Four of these carry the two rear axles of a small robot car, one each side of each motor. Datum: the axle's centre; distances run forward and up.

- Axle: 2 mm steel, turning at up to 180 rpm, pushing up with 39 N at worst in the plate next to the wheel, and then down with 13 N in the other.
- Deck: underside 26 mm up, 2.5 thick. It has slots of 2.7 x 8.2 mm centred 5 and 33 forward, and a 2.4 mm hole at 19 forward for a 2.3 x 7 screw from above.
- Two cross plates, 2.5 thick, hold the motor. Their 8 mm high tabs arrive at 11.15 and 38.85 forward, 15.62 up. The worm's mesh depends on their height.
- Floor: 15 mm below the axle; keep 8 mm clear of it.
- Stay within 50 mm forward, where a swivel wheel swings.
- A child must not be able to fit it to the wrong side.

Need: 80,000 a year, for dry or damp rooms.

One flat outline with no front or back face fits all four places, so it can't go on the wrong side. But the screw lies midway between its two tabs, so with like tabs it could go into the deck back to front, alone or with a whole drive from the other side, and the axle would sit 38 mm too far forward. So the tab at 5 forward is 10 mm long and the one at 33 forward 8 mm: turned round, the long tab meets an 8.2 mm slot and is 1.8 mm too long for it. The deck's designer is asked to lengthen the slot at 5 forward from 8.2 to 10.2 mm, in all four places. It is laser cut from 2.5 mm basswood plywood.

The axle runs straight in the wood, in a 2.2 mm hole. At 39 N the pressure is 39 / (2 × 2.5) = 8 MPa, against about 25 that basswood bears, so no bush is needed. Next to the wheel the load pushes up into the full depth of the plate. In the other plate 13 N pushes down on the 2.9 mm of wood below the hole: 13 / (2 × 2.9 × 2.5) = 0.9 MPa in shear, against about 7 that basswood bears. A short leg carries the hole, reaches 4 mm below the axle and stays 11 mm off the floor. Ahead of the leg the edge rises to 6 mm above the axle.

The slots for the cross plates are 8.05 mm high for 8 mm tabs. That 0.05 mm keeps the worm at its height. Across the thickness they have 0.2 mm of play.

The two tabs place the plate in the deck. The screw between them cuts its thread in an open slot, 1.8 mm wide and 5 deep.

The part in CadQuery (millimetres):

```python
"""Side plate. The origin is the axle's centre; x runs rearward, so forward is minus, and y runs up.

Sizes named _Y lie along x, and MOTOR_Z along y.
"""

import cadquery as cq

PLY = 2.5
PLAY = 0.2
MORTISE_W = PLY + PLAY
PUSH_FIT = 0.05  # on the height of the slots that place the worm; the soft wood gives where a cut comes out tight
TAB = 8
REAR_TAB = 10  # too long for the deck's front slot, so the plate can't go in back to front
TAB_LEAD = 0.3  # lead-in on the corners of every tab
PILOT = 1.8  # width of the edge slot that the screw cuts its thread in
SCREW_SLOT = 5  # depth of an edge slot below the shoulder
RUNNING_HOLE = 2.2
DECK_TOP = 28.5
DECK_UNDER = DECK_TOP - PLY
MOTOR_L = 25
MOTOR_PLAY = 0.2
MODULE = 0.5
TEETH = 50
WORM_PITCH_D = 6
CENTRE_ALLOWANCE = 0.12
MOTOR_Y = -12.4  # the end of the motor's body that the shaft comes out of; it faces rearward
MOTOR_Z = (MODULE * TEETH + WORM_PITCH_D) / 2 + CENTRE_ALLOWANCE
SIDE_REAR_Y, SIDE_FRONT_Y, SIDE_BOTTOM = 5.5, -44, 6
LEG_FRONT_Y, LEG_BOTTOM, SIDE_R = -8, -4, 2.5
SIDE_SCREW_Y, SIDE_TAB_PITCH = -19, 28
SIDE_TAB_YS = (SIDE_SCREW_Y - SIDE_TAB_PITCH / 2, SIDE_SCREW_Y + SIDE_TAB_PITCH / 2)
CAP_PLATE_Y = MOTOR_Y - MOTOR_L - MOTOR_PLAY - PLY / 2
SHAFT_PLATE_Y = MOTOR_Y + PLY / 2


def tab(width, length=PLY):
    """A tab that stands on the x axis, with its lead-ins."""
    return (
        cq.Workplane("XY")
        .box(width, length, PLY, centered=(True, False, False))
        .edges("|Z and >Y")
        .chamfer(TAB_LEAD)
    )


plate = (
    cq.Workplane("XY")
    .polyline([
        (SIDE_FRONT_Y, DECK_UNDER), (SIDE_FRONT_Y, SIDE_BOTTOM), (LEG_FRONT_Y, SIDE_BOTTOM), (LEG_FRONT_Y, LEG_BOTTOM),
        (SIDE_REAR_Y, LEG_BOTTOM), (SIDE_REAR_Y, DECK_UNDER),
    ])
    .close()
    .extrude(PLY)
    .edges("|Z")
    .edges("<Y or (<X exc >Y)")
    .fillet(SIDE_R)
)
for y, width in zip(SIDE_TAB_YS, (TAB, REAR_TAB)):
    plate = plate.union(tab(width).translate((y, DECK_UNDER, 0)))

result = (
    plate
    .pushPoints([(SIDE_SCREW_Y, DECK_UNDER)])
    .rect(PILOT, 2 * SCREW_SLOT)
    .cutThruAll()
    .pushPoints([(CAP_PLATE_Y, MOTOR_Z), (SHAFT_PLATE_Y, MOTOR_Z)])
    .rect(MORTISE_W, TAB + PUSH_FIT)
    .cutThruAll()
    .pushPoints([(0, 0)])
    .circle(RUNNING_HOLE / 2)
    .cutThruAll()
)
```
